A folded lever on a round body must stay shut until a knob is pulled; this piece does the holding. Distances count outward from the body's axis.

- Body: surface at 25.0 mm, with a hole 3.4 mm wide to drop into. A screw may pass behind it, so stay outside 23.2.
- Guide in the lever: 4.3 mm bore from 25.5 to a floor at 32.7, then a 2.5 mm eye to 33.5.
- Spring: 3.2 mm inside and 5.7 long when fitted, pressing against that floor and this piece, 4 to 9 N.
- Travel: 2.2 mm outward to a firm stop, by then clear of the body.
- Knob: 3.5 mm high, tapped M2, drawn tight at 33.5, where it rests on the guide.
- Up to 100 N sideways at the tip or along the piece, from a rough hand.
- 1,000 a year, in oil mist.

With 100 N across a 3 mm tip the shear is only 14 MPa; wear at the hole's edge matters more. So the pin is 420 stainless, turned and threaded in one chucking, then hardened to a tough 34 HRC.

The tip starts at 23.3 mm and holds by 1.7 mm. Pulled by 2.2 mm, it stands 0.5 clear of the body. A 4.2 mm guide runs in the bore, and its outer shoulder at 27 mm carries the spring, which leaves the 5.7 mm asked for.

The 3 mm stem passes through the spring and ends at 30.5, so it meets the guide's floor after exactly the travel. From there a 2.4 mm neck runs through the eye. Its end at 33.5 is the shoulder the knob is tightened against.

The M2 thread begins after a 1.5 mm relief, the weakest section: 100 N along the pin gives 57 MPa. The pin ends 0.5 mm beyond the knob.

CAD program (CadQuery, mm):

```python
"""Latch pin."""

import cadquery as cq

EDGE_BREAK = 0.3
LATCH_STROKE = 2.2
SLEEVE_TO = 33.5
SLEEVE_BORE_D = 4.3
SLEEVE_FLOOR = 32.7
SLEEVE_EYE_D = 2.5
TIP_D = 3
TIP_FROM = 23.3  # stays outside the plain part of the mounting hole behind it
TIP_CHAMFER = 0.3
GUIDE_D = SLEEVE_BORE_D - 0.1
GUIDE_FROM = 25.3
GUIDE_TO = 27
STEM_D = 3
STEM_TO = SLEEVE_FLOOR - LATCH_STROKE
NECK_D = SLEEVE_EYE_D - 0.1
KNOB_THREAD = 2  # drawn up against the pin's neck, with threadlocker
RELIEF_D = 1.5
RELIEF_W = 1.3
LATCH_PIN_TO = 37.5


def half_section(points):
    """The section of a round feature, from (radius, z) corners."""
    return cq.Workplane("XZ").polyline(points).close()


def latch_pin_profile():
    """Thread, neck, stem, guide and tip, which lies at z = 0."""
    thread = KNOB_THREAD / 2
    corners = [(thread - EDGE_BREAK, LATCH_PIN_TO), (thread, LATCH_PIN_TO - EDGE_BREAK), (thread, SLEEVE_TO), (NECK_D / 2, SLEEVE_TO),
               (NECK_D / 2, STEM_TO), (STEM_D / 2, STEM_TO), (STEM_D / 2, GUIDE_TO), (GUIDE_D / 2, GUIDE_TO), (GUIDE_D / 2, GUIDE_FROM),
               (TIP_D / 2, GUIDE_FROM), (TIP_D / 2, TIP_FROM + TIP_CHAMFER), (TIP_D / 2 - TIP_CHAMFER, TIP_FROM)]
    return [(r, z - TIP_FROM) for r, z in corners]


pin = half_section([(0, LATCH_PIN_TO - TIP_FROM), *latch_pin_profile(), (0, 0)]).revolve(360, (0, 0, 0), (0, 1, 0))

# Thread relief under the knob
relief = (
    cq.Workplane("XY")
    .workplane(offset=SLEEVE_TO - TIP_FROM)
    .circle(NECK_D / 2)
    .circle(RELIEF_D / 2)
    .extrude(RELIEF_W)
)

result = pin.cut(relief)
```
